- End wall of a small toy crate that a forklift picks up. The forks enter under this wall, and it rests on them.
- Datum: centre line, level with the crate's feet. Sizes in mm.
- Side walls: 3 thick, 46 high, inner faces at ±28. Each has an upright slot 9.9 × 2.9, centred 30.5 up.
- Forks: two tines, 43 across their outer faces, top at 10 when lowered. They may arrive 5 off line to either side.
- The crate's floor lies between 14 and 17 up and stops just short of this wall.
- Load: at worst 0.8 N, the crate and its contents.
- Assembled by children without glue; it should stay together when carried.
- 6,000 a year.

The forks must pass below, so this wall gets no feet. Its lower edge is 11 mm up, 1 mm above the lowered tines, and runs straight across. That leaves the whole 56 mm between the side walls for 43 mm of tines, or 6.5 mm to either side. Feet at the corners would use up this room.

The wall is 3 mm MDF, laser-cut, 56 mm wide and 35 mm high, and ends level with the sides. One 10 mm tab at each edge goes into a slot 0.1 mm smaller than itself. This press fit holds the crate together without a band or glue, and the tab ends flush outside. Board of 3 ± 0.2 mm varies by more than this grip: across its thickness the tab could be anything from 0.1 mm loose to 0.3 mm tight. So a trial joint on each batch of board sets the slot's size before the sides are cut.

The load is so small that strength decides nothing. The straight lower edge lets the wall rest on the tines wherever they arrive.

The part in build123d (millimetres):

```python
"""Crate end, drawn lying flat: X across from the centre line, Y up from the level of the crate's feet, Z through the board."""

from build123d import *

BOARD = 3
PLAY = 0.25  # only sets EASE here; this wall's tabs are a press fit
EASE = PLAY / 2  # a tab's root reaches this far into the wall, so that the two join
TAB = 10
CRATE_WIDE = 62
CRATE_HIGH = 46
POCKET_HIGH = 11
CRATE_TAB_UP = 30.5
CRATE_INNER = CRATE_WIDE - 2 * BOARD
ABOVE = (Align.CENTER, Align.MIN)
RIGHT = 270


class Tab(BaseSketchObject):
    """A tab that ends flush with the panel that it enters."""

    def __init__(self, wide, way):
        with BuildSketch() as shape:
            with Locations((0, -EASE)):
                Rectangle(wide, EASE + BOARD, align=ABOVE)
        super().__init__(shape.sketch, way, None, Mode.ADD)


with BuildPart() as part:
    with BuildSketch():
        with Locations((0, POCKET_HIGH)):
            Rectangle(CRATE_INNER, CRATE_HIGH - POCKET_HIGH, align=ABOVE)
        with Locations((CRATE_INNER / 2, CRATE_TAB_UP)):
            Tab(TAB, RIGHT)
        mirror(about=Plane.YZ)
    extrude(amount=BOARD)

result = part.part
```
